We have two kinds of pivot in a walking toy, both between flat steel strips 1.0 mm thick, and want one piece to serve them all. In each, one strip is the carrier and has a 1.9 mm hole. The other strip turns on the pivot and has a 2.65 mm hole.

The turning strip must stay free after assembly, however hard the operator closes the joint, and must not come off. It rocks by up to about 13 degrees each way, 78 times a minute, for hours. The strips are zinc plated and get a little grease at most.

One kind carries 3 N across the pivot, the other 10 N. Design for the larger. Each toy has four, so we need 200,000 a year.

What matters here is that closing the joint can't pinch the moving strip. A shoulder does this. The piece is cold headed in brass C260, which runs well on plated steel and rivets over easily.

The body is 2.5 mm in diameter and 1.2 mm long, so the 1.0 mm strip keeps 0.2 mm of end play and 0.15 mm round the body. A domed head, 4.5 mm across, holds it on. The tail is 1.8 mm and passes through the carrier. It stands out 1.3 mm, and is peened to a head 2.9 mm across and 0.5 mm high. The riveting force goes through the shoulder into the carrier only.

At 10 N, acting 0.6 mm from the carrier, the tail sees 6 N·mm, or about 10 MPa.

CAD program (CadQuery, mm):

```python
"""Pivot rivet."""

import math
import cadquery as cq

STRIP = 1  # thickness of the carrier and of the turning strip
PIN = 2.5
END_PLAY = 0.1
PIVOT_TAIL, PIVOT_HEAD, PIVOT_HEAD_H = 1.8, 4.5, 0.8  # shoulder rivet


def polar(length, angle, start=(0, 0)):
    return start[0] + length * math.cos(math.radians(angle)), start[1] + length * math.sin(math.radians(angle))


def dome(d, high, z=0):
    """A domed head from its rim to the axis."""
    return [(d / 2 * c, z + high * s) for c, s in (polar(1, a) for a in range(0, 90, 10))] + [(0, z + high)]


def upset(area, length, head):
    """How high a head of this diameter is that is peened from so much shank."""
    return area * length / (math.pi * head**2 / 4)


def peened(d, z, length, head, fitted):
    """A tail that ends at z: standing out by length, or peened to a head."""
    high = upset(math.pi * d**2 / 4, length, head)
    return [(0, z - high), (head / 2, z - high), (head / 2, z), (d / 2, z)] if fitted else [(0, z - length), (d / 2, z - length)]


def pivot_profile(fitted=True):
    """A shoulder rivet, origin on its shoulder: the turning strip runs on its body."""
    body = STRIP + 2 * END_PLAY
    return [*peened(PIVOT_TAIL, -STRIP, 1.3, 2.9, fitted), (PIVOT_TAIL / 2, 0), (PIN / 2, 0), (PIN / 2, body), *dome(PIVOT_HEAD, PIVOT_HEAD_H, body)]


fitted = True
profile = pivot_profile(fitted)

result = cq.Workplane("XZ").polyline(profile).close().revolve(360, (0, 0, 0), (0, 1, 0))
```
